This hollow gear takes torque from the planet carrier of one reducer stage to three planets of the next. A faster shaft runs through it. Positions count from the carrier's near face, positive into the carrier.

- Planets: 36 teeth, module 1.25, 20°, 35.625 mm from the axis, from −21.1 to −8.1 mm.
- The carrier is 6 mm thick, with an internally toothed bore, 25 mm at the tips and 27 mm at the roots, cut for 21 teeth of the same module. The gear is pressed into it.
- The shaft is 12 mm across. The gear must be free to shift 0.25 mm in any direction round it.
- Shims of 12 x 18 x 1 mm lie at both ends, between a shaft shoulder at +6.2 and a circlip face at −22.2. The shoulder-side shim must stay centred before the shaft goes in.
- A fixed wall with a 32 mm bore surrounds it.
- Worst torque: 60 N m.
- Yearly need: 300.

One set of 21 teeth does both jobs. The hob runs the whole length, and the last 5.8 mm is turned down and ground to 27.03 mm. These stub teeth press into the carrier, so no separate spline is cut.

Over the gear teeth it measures 28.75 mm, which passes the 32 mm wall with room for the float. The bore is 12.5 mm, giving the 0.25 mm shift round the shaft that lets the planets share load.

Between the shaft's shoulder and circlip there are 28.4 mm. Two shims and 0.4 mm of play leave 26 mm between the gear's bearing faces. At the carrier end a recess 18.6 mm wide and 0.8 mm deep holds the shim centred until the shaft is through.

At 60 N m each mesh carries 60 / 0.0131 / 3 = 1.5 kN, so the steel is 16MnCr5, carburised 0.3 mm deep. No deeper: the teeth are 0.8 mm thick at their tips, where cases of 0.4 mm from both flanks would meet and leave them brittle.

CAD program (CadQuery, mm):

```python
"""Second sun. z runs into the carrier, whose near face lies at z = 2."""

import math
import cadquery as cq

PRESSURE_ANGLE = 20
PRESS = 0.03
LEAD, EDGE = 0.5, 0.3  # lead-in chamfer, broken edge
SECOND_M = 1.25
SECOND_SUN = 21
BACKLASH = 0.07
CARRIER_AT = 2
SPLINE_D = 27
SUN_START, SUN_END, SUN_BORE, SUN_RECESS = -19, 7, 12.5, (18.6, 0.8)  # sun and carrier float 0.25 round the shaft, so that the planets share the load


def polar(radius, angle):
    return radius * math.cos(math.radians(angle)), radius * math.sin(math.radians(angle))


def tip_d(module, teeth):
    return module * (teeth + 2)


def half_tooth(module, teeth, backlash, radius):
    """Half the angle that an involute tooth takes up at a radius."""
    pressure = math.radians(PRESSURE_ANGLE)
    here = math.acos(min(1, module * teeth / 2 * math.cos(pressure) / radius))
    thickness = module * math.pi / 2 - backlash
    return math.degrees(thickness / (module * teeth) + math.tan(pressure) - pressure - math.tan(here) + here)


def tooth_gaps(module, teeth, backlash=BACKLASH, z=0):
    """The gaps of an external gear, with a tooth on +x."""
    root, tip = module * (teeth / 2 - 1.25), tip_d(module, teeth) / 2 + 0.2
    start = max(root + 0.25 * module, module * teeth / 2 * math.cos(math.radians(PRESSURE_ANGLE)))
    radii = [start + (tip - start) * share for share in (0, 0.4, 1)]
    angles = [half_tooth(module, teeth, backlash, r) for r in radii]
    foot = angles[0] + math.degrees(0.15 * module / root)
    pitch = 360 / teeth
    gaps = cq.Workplane("XY", origin=(0, 0, z))
    for k in range(teeth):
        near = [polar(r, k * pitch + a) for r, a in zip(radii, angles)]
        far = [polar(r, (k + 1) * pitch - a) for r, a in zip(radii, angles)]
        gaps = (
            gaps.moveTo(*near[0])
            .threePointArc(near[1], near[2])
            .lineTo(*far[2])
            .threePointArc(far[1], far[0])
            .lineTo(*polar(root, (k + 1) * pitch - foot))
            .lineTo(*polar(root, k * pitch + foot))
            .close()
        )
    return gaps


SUN_RIM = SUN_END + SUN_RECESS[1]
tip_r = tip_d(SECOND_M, SECOND_SUN) / 2
spline_r = (SPLINE_D + PRESS) / 2
bore_r = SUN_BORE / 2
recess_r = SUN_RECESS[0] / 2  # the recess holds a shim until the shaft is through

blank = (
    cq.Workplane("XZ")
    .polyline([
        (bore_r + EDGE, SUN_START),
        (tip_r - EDGE, SUN_START),
        (tip_r, SUN_START + EDGE),
        (tip_r, CARRIER_AT),
        (spline_r, CARRIER_AT),
        (spline_r, SUN_RIM - LEAD),
        (spline_r - LEAD, SUN_RIM),
        (recess_r, SUN_RIM),
        (recess_r, SUN_END),
        (bore_r + EDGE, SUN_END),
        (bore_r, SUN_END - EDGE),
        (bore_r, SUN_START + EDGE),
    ])
    .close()
    .revolve(360, (0, 0, 0), (0, 1, 0))
)

sun = blank.cut(tooth_gaps(SECOND_M, SECOND_SUN, z=SUN_START).extrude(SUN_RIM - SUN_START))

result = sun
```
